- Friction element of a slipping clutch that saves a small robot's gears from blows at the wheels.
- Six sit in a 6 mm thick acetal gear, in 7.00 mm holes on a 20 mm radius.
- A flat stainless plate on each side is pressed toward the gear with 174 N in all. That force drops 38 N for each millimetre of wear.
- The plates must never touch the gear, and may stand at most 9.5 mm apart.
- The clutch must carry the motors' 1.28 N m even with 0.1 mm worn off each face, and slip at about 2 N m when new.
- Dry running, with short slips that heat the faces. 12 pieces a year.

Both ends of a peg can work, so one piece that passes right through the gear gives two friction faces. It is 8 mm long and stands 1 mm out of each side, which keeps the plates off the acetal well beyond the 0.1 mm of wear.

Phenolic laminate stands heat that would soften acetal, and I expect a friction of 0.2 to 0.3 on steel. New, the clutch slips at 174 x 0.3 x 2 x 0.02 = 2.1 N m. Worn, and at a friction of 0.2, the force is 166 N and the torque 1.33 N m, still above 1.28. That margin is thin and needs a test.

The peg is turned to 7.05 mm, a light press in its hole, so it needs no glue. A 0.3 mm chamfer starts it. Each end then bears with 29 N on 33 mm², under 1 MPa.

The part in FreeCAD (millimetres):

```python
"""Clutch pad. A friction peg: its ends rub on the two steel plates, which take the heat."""

import FreeCAD as App
import Part
from FreeCAD import Vector

SPUR_W = 6
PAD_D = 7
PAD_PROUD = 1
PAD_PRESS = 0.05


def rod(profile):
    """Revolves the outer profile of a turned piece, closed on its axis."""
    section = [(0, profile[0][1]), *profile, (0, profile[-1][1])]
    points = [Vector(r, 0, h) for r, h in section]
    face = Part.Face(Part.makePolygon(points + points[:1]))
    return face.revolve(Vector(0, 0, 0), Vector(0, 0, 1), 360)


def plain(d, start, end, edge=0.3):
    """The profile of a plain round with both edges broken."""
    return [(d / 2 - edge, start), (d / 2, start + edge), (d / 2, end - edge), (d / 2 - edge, end)]


PAD_PROFILE = plain(PAD_D + PAD_PRESS, -PAD_PROUD, SPUR_W + PAD_PROUD)

peg = rod(PAD_PROFILE)

result = peg
Part.show(result)
```
